- Task: shut the bottom of a chain casing, so that fingers stay out and drips of chain oil stay in.
- The casing's walls are two upright plates, 8 mm thick, with 40 mm between them and 56 mm over their outer faces; they are 314 mm wide.
- Datum: the middle of the casing, seen from below. M4 threads open downward in the plates' lower edges at 24 mm to each side, and 120 mm to the front and back.
- Front and rear covers hang just outside the 314 mm width and end level with the plates' lower edges.
- There is 8 mm of room below those edges, heads of screws included.
- No load but its own weight. Painted surroundings.
- 12 a year.

Only 8 mm is free below the plates, and a screw's head needs part of it, so this is a flat sheet with no folds. 1.5 mm of mild steel is ample for a cover that carries nothing, and it takes the same paint as the parts around it.

It measures 55 x 314 mm. Across the plates it stays 0.5 mm inside each outer face, so a small error in drilling doesn't make an edge stand out. Lengthwise it matches the plates. It catches drips, but its ends only meet the covers, with no overlap, and oil that collects there would seep out of bare joints. So the joints get a 3 mm bead of oil-resistant silicone: along the plates' lower edges before the sheet goes on, up the lowest 20 mm of their side edges before the covers go on, and last along both ends of the sheet, under the covers' edges. Sealed 20 mm high, the casing holds 40 x 314 x 20 mm, or 0.25 litres, far more than a chain drips. Taking off the sheet or a cover breaks the bead, and a new one is laid when it goes back on.

Four 4.5 mm holes fit the M4 threads. The corners have a 1 mm radius. The laser cuts everything; the lower edges, which a hand can touch, are broken on the mill.

The part in build123d (millimetres):

```python
"""Casing floor."""

from build123d import *

FRAME_X = 10
PLATE_T, CASING_GAP, COVER_T = 8, 40, 1.5
CASING_HALF = 157
FLOOR_SCREW_Y = (-120, 120)
CLEAR = {3: 3.4, 4: 4.5, 5: 5.5, 6: 6.6, 8: 9, 10: 11, 12: 13.5, 16: 16.5}
PLATE_X = FRAME_X - PLATE_T
BACK_X = PLATE_X - CASING_GAP - PLATE_T
CASING_X, CASING_W, EDGE_X = (BACK_X + FRAME_X) / 2, FRAME_X - BACK_X, (BACK_X + PLATE_T / 2, PLATE_X + PLATE_T / 2)
UP = (0, 0, 1)
ON_END = (Align.CENTER, Align.CENTER, Align.MIN)


def rounds(points, way, d, length, mode=Mode.ADD):
    with Locations(*[Plane(p, z_dir=way) for p in points]):
        Cylinder(d / 2, length, align=ON_END, mode=mode)


def holes(points, way, d, depth):
    rounds(points, way, d, depth, Mode.SUBTRACT)


def both(half):
    return -half, half


def outline(corners, r=0, plane=Plane.XY):
    """A closed outline; a corner is (x, y), or (x, y, its own radius)."""
    with BuildSketch(plane) as sketch:
        turning = sum(a[0] * b[1] - a[1] * b[0] for a, b in zip(corners, corners[1:] + corners[:1]))
        Polygon(*[c[:2] for c in (corners if turning > 0 else corners[::-1])], align=None)
        for c in corners:
            if radius := (c[2] if len(c) > 2 else r):
                fillet(sketch.vertices().sort_by_distance((c[0], c[1], 0))[0], radius)
    return sketch.sketch


def rectangle(x, y):
    return [(x[0], y[0]), (x[1], y[0]), (x[1], y[1]), (x[0], y[1])]


def through(points, d):
    """Holes through a plate that lies on z = 0."""
    holes([(*p, -1) for p in points], UP, d, 80)


with BuildPart() as cover:  # its joints are sealed with silicone when it is fitted
    extrude(outline(rectangle(both(CASING_W / 2 - 0.5), both(CASING_HALF)), 1), COVER_T)
    through([(EDGE_X[0] - CASING_X, y) for y in FLOOR_SCREW_Y] + [(EDGE_X[1] - CASING_X, y) for y in FLOOR_SCREW_Y], CLEAR[4])

result = cover.part
```
